In a hand-control unit, four syringes lie level in a row. When a thumb pushes a plunger, the barrel's flange presses on this wall.

- Datum: the wall's middle at the floor's top; y along the row, z up.
- Barrels are 14 mm across, at y = ±24 and ±72, z = 25.5. They are laid in from above. Flanges are 28 mm wide and 18 mm high.
- The floor is 3 mm thick, with slots of 26.2 x 3.2 mm under each barrel.
- Two ribs, 16 mm high, meet the wall's far face at y = ±24.
- A loose cover strip, 3 mm thick and 190 mm long, has an opening 173.9 mm long that presses over the wall's top. Its underside must rest at z = 33.5.
- Push: 50 N on any one barrel.
- Classroom use, 3,000 a year.

A push of 50 N at 25.5 mm makes 1,275 N mm at the floor. The floor's slots take 3 mm sheet, so the wall is laser-cut from 3 mm MDF. A 26 mm tab stands under each barrel, where the load comes down, and is glued in. Alone it would see 1,275 / (26 × 3² / 6) = 33 MPa, slightly more than the 30 MPa or so that MDF bears. The ribs back the middle two; the outer two are to be tested.

Each barrel lies in a U-shaped notch 14.2 mm wide, open at the top. The flange overlaps the wood by about 7 mm on either side.

The wall is 174 mm long and 36.5 mm high. An ear at each end stands out 4 mm, with its top at z = 33.5. The strip rests on the ears and lies flush with the wall's top.

The part in OpenSCAD (millimetres):

```openscad
// Flange wall. Takes the thumb's push.

$fn = 96;

T = 3;
FIT = 0.2;  // slot over tab
LEAD_IN = 0.5;  // on the corners of every tab
BARREL_D = 14;
WALL_L = 174;
WALL_TAB = 26;
FLANGE_WALL_TOP = 39.5;
CONTROL_PITCH = 48;
CONTROL_Z = 28.5;
EAR = 4;

// A bar along y with a lead-in on its corners; centred on an edge at y = 0, its lower half is a tab.
module tabs(width, span = 2 * T) {
    hull() {
        square([width - 2 * LEAD_IN, span], center = true);
        square([width, span - 2 * LEAD_IN], center = true);
    }
}

// A round seat with a slit along +y; here the slit is as wide as the seat, and lets the barrel in.
module keyhole(diameter, slit) {
    circle(d = diameter);
    translate([-slit / 2, 0]) square([slit, 20]);
}

CONTROL_Y = [for (k = [0:3]) (k - 1.5) * CONTROL_PITCH];

// The wall with its tabs and four seats, drawn flat: x runs along the row, y is up, and the floor's top is y = 0.
// The seat is passed as a child.
module wall(top, radius, row, tab) {
    difference() {
        union() {
            translate([0, (top - T) / 2])
                offset(r = radius) offset(delta = -radius)
                    square([WALL_L, top - T], center = true);
            for (x = row) translate([x, 0]) tabs(tab);
        }
        for (x = CONTROL_Y) translate([x, CONTROL_Z - T]) children();
    }
}

// The wall with an ear at each end.
module notched_wall(row, tab) {
    wall(FLANGE_WALL_TOP, 1.5, row, tab)
        keyhole(BARREL_D + FIT, BARREL_D + FIT);
    for (x = [-WALL_L / 2, WALL_L / 2])
        translate([x, FLANGE_WALL_TOP - 2 * T - EAR / 2])
            square([2 * EAR, EAR], center = true);  // the top strip lies on these ears
}

linear_extrude(height = T) notched_wall(CONTROL_Y, WALL_TAB);
```
